Both ends of a small rotor core need the same insulating piece, two million a year. The core is 13 mm long and 16.8 mm across, on a 2.0 mm shaft. It has three T-shaped teeth with 3.0 mm stems, on a 4.6 mm hub; the shoes begin 6.7 mm from the axis and leave 2.0 mm slot mouths.

Nine layers of 0.2 mm wire, about 2 mm high in all, are wound tightly round each stem out to 5.7 mm from the axis, and must touch neither steel nor each other's teeth. At one end a commutator stands 1.6 mm off the core and is clocked by three dogs, 1.2 mm wide and 0.8 high, centred on the slots within a 4.5 mm circle. There is 3.8 mm of room beyond the core's ends, but only 3.1 mm in line with the slots at the commutator's end, and magnets stand 8.8 mm from the axis. On the shaft at the other end, a spacer 4 mm across stands 2.15 mm off the core.

The piece is wound over and has to reach into narrow slots, so it is moulded in PA6, which is tough and fills thin walls: 0.6 mm in the plate and 0.55 mm in the short liners. A plate covers the core's end, and liners follow the slots with 0.05 mm of play.

The liners reach only 2.5 mm into the core. The wire is pulled straight between the two ends, so over the 8 mm in the middle it hangs free, 0.6 mm off the steel. Short liners are easy to fill and to push in. The edges under the wire are rounded by 0.4 mm, to spare the enamel.

A guard, 6 mm wide, stands at 6.5 mm radius on each tooth and rises to 3.0 mm. The top layer ends near 2.6 mm, so the coil can't slip outward.

The collar, 4.2 mm across and 1.6 high, sets the commutator's distance. Three notches in it, 1.3 mm wide and 0.9 deep, take the dogs. At the other end they do no harm, the collar clears the spacer by 0.55 mm, and one mould serves both.

The model, in FreeCAD:

```python
"""Insulator. Covers one end of the core, lines the slots and walls the coil ends in."""

import FreeCAD as App
import Part
from FreeCAD import Vector
from math import cos, radians, sin, tan

LEAD_IN = 0.3
CAN_D = 24.2
CAN_WALL = 0.6
CAN_R = CAN_D / 2
BORE_R = CAN_R - CAN_WALL
MAGNET_T = 2.65
BOND_LINE = 0.05
TEETH = 3
AIR_GAP = 0.4
STEM_W, HUB_R, SLOT_MOUTH = 3.0, 2.3, 2.0
SHOE_T, SHOE_UNDER_R, SHEET_CORNER_R = 1.7, 10.5, 0.25
CORE_R = BORE_R - BOND_LINE - MAGNET_T - AIR_GAP
SLOT_ANGLE = 180 / TEETH
LINER_T = 0.6  # the plate's thickness; the liners are thinner by LINER_PLAY
LINER_L, LINER_PLAY, LINER_CHAMFER, LINER_EDGE_R = 2.5, 0.05, 0.15, 0.4
INSULATOR_R, INSULATOR_H, INSULATOR_MOUTH = 8.0, 3.0, 3.2
COLLAR_D, COLLAR_BORE, COLLAR_H = 4.2, 2.1, 1.6
GUARD_R, GUARD_W, GUARD_T = 6.5, 6.0, 0.7
DOG_W, DOG_H, DOG_PLAY = 1.2, 0.8, 0.1
DRAFT = 1
UP = Vector(0, 0, 1)


def polar(radius, angle):
    return Vector(radius * cos(radians(angle)), radius * sin(radians(angle)), 0)


def around(shape, start=0):
    """One copy of the shape per tooth, turned about the axis."""
    return [shape.rotated(Vector(), UP, start + i * 360 / TEETH) for i in range(TEETH)]


def core_prism(radius, mouth, grow, height):
    """Three T-shaped teeth on a hub, up from the liners' ends; grow moves the slots' walls into the slots."""
    apex = Vector(mouth / 2 / sin(radians(SLOT_ANGLE)), 0, 0)
    wedge = Part.Face(Part.makePolygon([
        apex, apex + polar(CAN_D, -SLOT_ANGLE), apex + polar(CAN_D, SLOT_ANGLE), apex,
    ])).extrude(UP * height)
    shoe = Part.makeCylinder(radius, height).rotated(Vector(), UP, 180)  # keeps the seam off the shoe
    shoe = shoe.cut(Part.makeCylinder(SHOE_UNDER_R - grow, height, Vector(CORE_R - SHOE_T - SHOE_UNDER_R, 0, 0)))
    shoe = shoe.common(wedge)
    stem = Part.makeBox(CORE_R - SHOE_T, STEM_W + 2 * grow, height, Vector(0, -STEM_W / 2 - grow, 0))
    star = Part.makeCylinder(HUB_R + grow, height).multiFuse(around(stem) + around(shoe))
    return star.removeSplitter().translated(Vector(0, 0, -LINER_L))


def lamination():
    """The iron with LINER_PLAY around it, as far as the liners touch it."""
    star = core_prism(CORE_R, SLOT_MOUTH, LINER_PLAY, LINER_L)
    corners = [e for e in star.Edges if e.BoundBox.ZLength > LINER_L / 2
               and Vector(e.CenterOfMass.x, e.CenterOfMass.y, 0).Length < CORE_R - SHOE_T / 2]
    return star.makeFillet(SHEET_CORNER_R - LINER_PLAY, corners)


def guard_outline(inset, z):
    """Slot across the tooth on +x."""
    r, y = GUARD_T / 2 - inset, (GUARD_W - GUARD_T) / 2
    a, b = Vector(GUARD_R + r, -y, z), Vector(GUARD_R + r, y, z)
    c, d = Vector(GUARD_R - r, y, z), Vector(GUARD_R - r, -y, z)
    return Part.Wire([
        Part.makeLine(a, b),
        Part.Arc(b, Vector(GUARD_R, y + r, z), c).toShape(),
        Part.makeLine(c, d),
        Part.Arc(d, Vector(GUARD_R, -y - r, z), a).toShape(),
    ])


iron = lamination()
insulator = core_prism(INSULATOR_R, INSULATOR_MOUTH, LINER_T, LINER_L + LINER_T)
# round edges under the wire
top = [e for e in insulator.Edges if e.CenterOfMass.z > LINER_T - 0.001 and isinstance(e.Curve, Part.Line)]
insulator = insulator.makeFillet(LINER_EDGE_R, sorted(top, key=lambda e: e.Length)[-2 * TEETH:])
# slot liners
insulator = insulator.cut(iron)
on_iron = []
for edge in insulator.Edges:
    if edge.BoundBox.ZMax < -LINER_L + 0.01:
        middle = edge.valueAt((edge.FirstParameter + edge.LastParameter) / 2)
        if iron.distToShape(Part.Vertex(middle))[0] < 0.001:
            on_iron.append(edge)
insulator = insulator.makeChamfer(LINER_CHAMFER, on_iron)
# collar and coil guards
collar = Part.makeCylinder(COLLAR_D / 2, COLLAR_H)
guard = Part.makeLoft([
    guard_outline(0, LINER_T),
    guard_outline((INSULATOR_H - LINER_T) * tan(radians(DRAFT)), INSULATOR_H),
], True, True)
insulator = insulator.multiFuse([collar] + around(guard)).removeSplitter()
insulator = insulator.cut(Part.makeCylinder(COLLAR_BORE / 2, LINER_L + INSULATOR_H, Vector(0, 0, -LINER_L)))
insulator = insulator.cut(Part.makeCone(COLLAR_BORE / 2 + LEAD_IN, COLLAR_BORE / 2, LEAD_IN))
# notches that clock the commutator
notch = Part.makeBox(COLLAR_D, DOG_W + DOG_PLAY, DOG_H + DOG_PLAY,
                     Vector(0, -(DOG_W + DOG_PLAY) / 2, COLLAR_H - DOG_H - DOG_PLAY))
for cutter in around(notch, SLOT_ANGLE):
    insulator = insulator.cut(cutter)

result = insulator.removeSplitter()
Part.show(result)
```
